Design the support that carries one end of a transformer's terminal block above its rear steel housing; two of them stand 126 mm apart, and the leads rise between them. Taking the housing's rear face and top as datums, the block's underside is 42 mm up, and the block is 36 mm deep, centred on an M4 screw 33 mm forward that reaches 4.7 mm below that underside; a coil that starts 44.5 mm forward rises to 32 mm, and a core stud 21 mm forward and 9 mm towards the middle has a 20 mm washer on the housing. Tightening a terminal with 9 N·m, the socket steadied by the other hand, pushes each support fore or aft with 9,000 / 126 = 71 N at the block's underside, in a damp, vibrating cabinet at up to 40 °C, and the yearly need is 3,000.

A core stud rises under the block, so the support has to stand behind it. A folded angle does this: an upright welded near the housing's rear edge, and a shelf reaching forward over the stud and the end of the coil. It is laser cut from 4 mm S235, 18 mm wide.

The shelf is 52 mm long and ends 2 mm beyond the block's front edge. The bend, of 4 mm inside radius, finishes behind the block's rear edge, so the whole depth rests on flat metal. The shelf's underside passes 6 mm above the coil, and the upright stands 6 mm clear of the stud's washer.

At the weld, 71 N on a 42 mm lever gives 71 × 42 / (18 × 4² / 6) = 62 MPa, against a yield of 235 MPa. The 4 mm thickness also gives the tapped M4 hole one diameter of thread, so nobody has to hold a nut under the block.

The model, in build123d:

```python
"""Bracket. An angle under each end of the terminal block; the leads rise between the two.

z is up from the underside of the transformer's feet, and y runs rearward from its middle:
the housing's top is at z = 142 and its rear face at y = 98. x is from the bracket's own middle.
"""

from build123d import *

THIN = 2
THIN_R = 1
STOUT = 4
STOUT_R = 4
LIMB = 36
CORE_H = 100
WINDOW_L = 118
CORE_Z = 40
CORE_L = WINDOW_L + 2 * LIMB
CORE_TOP = CORE_Z + CORE_H
HOUSING_Y = CORE_L / 2 + THIN_R + THIN
HOUSING_TOP = CORE_TOP + THIN
FOOT_R = 4
UPRIGHT_Y = HOUSING_Y - THIN_R
BRACKET_TOP = 184
BRACKET_W = 18
BRACKET_L = 52
BLOCK_Y = 65


def bent(plane, middle_line, t, r):
    """The section of a bent sheet."""
    with BuildSketch(plane) as section:
        with BuildLine():
            FilletPolyline(middle_line, radius=r + t / 2)
        trace(line_width=t)
    return section.sketch


y, z = UPRIGHT_Y - STOUT / 2, BRACKET_TOP - STOUT / 2
with BuildPart() as bracket:
    extrude(bent(Plane.YZ, [(y, HOUSING_TOP), (y, z), (UPRIGHT_Y - BRACKET_L, z)], STOUT, STOUT_R), BRACKET_W / 2, both=True)
    fillet(bracket.edges().filter_by(Axis.Z).group_by(Axis.Y)[0], FOOT_R)
    with Locations((0, BLOCK_Y, BRACKET_TOP)):
        Hole(4 / 2)  # M4

result = bracket.part
```
